In a screw-driven slide, this piece ties the ball nut to the moving plate above it. It also meets the polyurethane buffers at both ends of travel. The datum is the screw's axis, seen along it.

- Ball nut: body 36 mm, 41 mm long; flange 58 mm, with flats 44 mm apart above and below the axis, and six M6 clearance holes on a 47 mm circle, at 0, 45, 135, 180, 225 and 315°.
- The moving plate's flat underside is 24 mm above the axis.
- The housing runs in a channel 108 mm wide, whose floor is 24 mm below the axis.
- Buffers 16 mm across are centred 44 mm to one side and 14 mm below the axis. One meets each end face.
- Axial force: 1.4 kN lasting, 4.3 kN peak.
- Greasy, under a dust cover. Quantity: 120 a year.

The buffers set the outline. Their outer edge lies 52 mm from the axis and their lower edge 22 mm below it. A block 104 mm wide that reaches 22.5 mm down gives them a full face. It still clears the channel by 2 mm at each side and 1.5 mm underneath.

It is milled from C45, with the 36 mm seat bored right through its 40 mm length, so the nut is guided over almost its whole body. Six M6 threads take the flange.

The top lies 24 mm above the axis, level with the plate, and has four M6 threads on 76 × 24 mm, well outside the bore. At about 15 kN preload each, class 12.9 screws hold 4 × 15 × 0.15 = 9 kN by friction, twice the peak force. The wall under the bore is 4.5 mm thick.

The model, in CadQuery:

```python
"""Nut housing."""

import math
import cadquery as cq

PITCH = {3: 0.5, 4: 0.7, 5: 0.8, 6: 1, 8: 1.25, 10: 1.5, 12: 1.75, 16: 2}
LEAD_IN = 0.5
BLOCK_H = 40
SCREW_RISE = 16
CHANNEL_DEEP = 8
AXIS_H = SCREW_RISE + CHANNEL_DEEP
NUT_HOUSING_W, NUT_HOUSING_L, NUT_SCREWS = 104, 40, (76, 24)
NUT_ANGLES = (0, 45, 135, 180, 225, 315)


def circle(diameter, angles=(45, 135, 225, 315)):
    return [(diameter / 2 * math.cos(math.radians(a)), diameter / 2 * math.sin(math.radians(a))) for a in angles]


def tap_blind(places, m, depth):
    """The core hole runs two pitches past the thread."""
    return places.cboreHole(round(m - PITCH[m], 1), m, depth, depth + 2 * PITCH[m])


def make_nut_housing():
    """For the nut of a 20 x 5 ball screw: body 36, bolt circle 47.

    The screw's axis is z, and y points up to the moving plate; the flange's seat is z = 0.
    """
    top = BLOCK_H - SCREW_RISE
    bottom = 1.5 - AXIS_H
    flange_seat = cq.Workplane("XY")
    plate_seat = cq.Workplane("ZX", origin=(0, top, -NUT_HOUSING_L / 2))

    housing = (
        cq.Workplane("XY", origin=(0, bottom, -NUT_HOUSING_L))
        .box(NUT_HOUSING_W, top - bottom, NUT_HOUSING_L, centered=(True, False, False))
        .copyWorkplane(flange_seat)
        .hole(36)
        .faces(">Z")
        .edges("%CIRCLE")
        .chamfer(LEAD_IN)
    )
    housing = tap_blind(housing.copyWorkplane(flange_seat).pushPoints(circle(47, NUT_ANGLES)), 6, 13)
    along, across = NUT_SCREWS
    housing = tap_blind(housing.copyWorkplane(plate_seat).rarray(across, along, 2, 2), 6, 15)
    return housing


result = make_nut_housing()
```
